Please design the output conductor of a 48 V power shelf; each shelf has two, so 3,000 a year. It carries 30 A from the backplane to the customer's cable.

Distances run rearward from the face of the backplane's terminals.

- Terminals: two M4 threads, faces 9 x 9 mm, 14 and 25 mm to one side of the bar's middle plane.
- At 52.1 mm a standoff with an M4 thread holds the bar, on the side away from the terminals.
- At 82 to 84 mm the bar passes a rear panel window, 7.8 wide and 17.8 high, which also holds an insulating liner.
- Beyond 87 mm it takes two-hole lugs for 1/4 in (M6) bolts, at 19.05, 22.2 or 25.4 mm pitch.

Cables may pull 30 N in any direction at the tip. Indoor air; contact faces must stay good for years.

Copper, 3.04 x 12.7 mm, laser cut from sheet, folded once and tinned so that the joints do not oxidise. A folded bar needs no joint between terminal and lug.

The narrowest section is at a 6.6 mm bolt hole: 6.1 x 3.04 = 18.5 mm2, or 1.6 A/mm2 at 30 A. The bar stays cool, and strength sets the size more than current. With 30 N sideways at the tip, the lug slot's inner end sees about 100 MPa, but the standoff's hole, 76 mm from the tip, sees more: 30 x 76 / (8.2 x 3.04^2 / 6) = 180 MPa. So the copper must be half-hard, with a yield strength of at least 200 MPa.

The outer lug hole is round, 121.6 mm from the terminals. The inner one is a slot 13 mm long, centred 22.2 mm nearer, which covers pitches from 19 to 25.4 mm. The bar ends at 128.1 mm with 6 mm corner radii.

The foot reaches 32 mm sideways over both terminals. Its slots, 6.5 x 4.5 mm, take up the error of the bend, so the solder is not strained when the screws are tightened.

The model, in CadQuery:

```python
"""Output bar. The foot lies on the backplane's terminals at y = 0. It is screwed last, and its slots take up the error of the bend.

Rearward is -y. CROSS_Y, BACK_Y, FOOT_Y, LUG_Y and ANCHOR_Y are measured forward from the rear panel's inner face instead.
"""

import cadquery as cq

M4_CLEAR = 4.5
M6_CLEAR = 6.6
CROSS_Y = 101.5
POST_H = 10  # standoffs of the backplane
BACK_T = 2.4
BACK_Y = CROSS_Y - POST_H - BACK_T
BAR_T, BAR_H, BAR_OUT, BAR_FOOT, BAR_END_R = 3.04, 12.7, 46, 32, 6  # bent at a radius of one thickness
LUG_PITCH, LUG_SLOT = 22.2, M6_CLEAR + 6.4
LUG_Y = (-39.5 + LUG_PITCH, -39.5)
FOOT_X, FOOT_SLOT, BAR_TERMINAL = (-14, -25), 6.5, (9, 9, 7)
FOOT_Y = BACK_Y - BAR_TERMINAL[2]
ANCHOR_Y = 30

length = FOOT_Y + BAR_OUT
bar = (
    cq.Workplane("XY")
    .moveTo(-BAR_FOOT, 0)
    .lineTo(-1.5 * BAR_T, 0)
    .tangentArcPoint((BAR_T / 2, -2 * BAR_T), relative=False)
    .lineTo(BAR_T / 2, -length)
    .lineTo(-BAR_T / 2, -length)
    .lineTo(-BAR_T / 2, -2 * BAR_T)
    .tangentArcPoint((-1.5 * BAR_T, -BAR_T), relative=False)
    .lineTo(-BAR_FOOT, -BAR_T)
    .close()
    .extrude(BAR_H / 2, both=True)
    .edges("|X")
    .edges("<Y")
    .fillet(BAR_END_R)
)

foot_slots = (
    cq.Workplane("XZ")
    .pushPoints([(x, 0) for x in FOOT_X])
    .slot2D(FOOT_SLOT, M4_CLEAR)
    .extrude(BAR_T)
)
leg_holes = (
    cq.Workplane("YZ")
    .pushPoints([(LUG_Y[0] - FOOT_Y, 0)])
    .slot2D(LUG_SLOT, M6_CLEAR)
    .pushPoints([(LUG_Y[1] - FOOT_Y, 0)])
    .circle(M6_CLEAR / 2)
    .pushPoints([(ANCHOR_Y - FOOT_Y, 0)])
    .circle(M4_CLEAR / 2)
    .extrude(BAR_T, both=True)
)

result = bar.cut(foot_slots).cut(leg_holes)
```
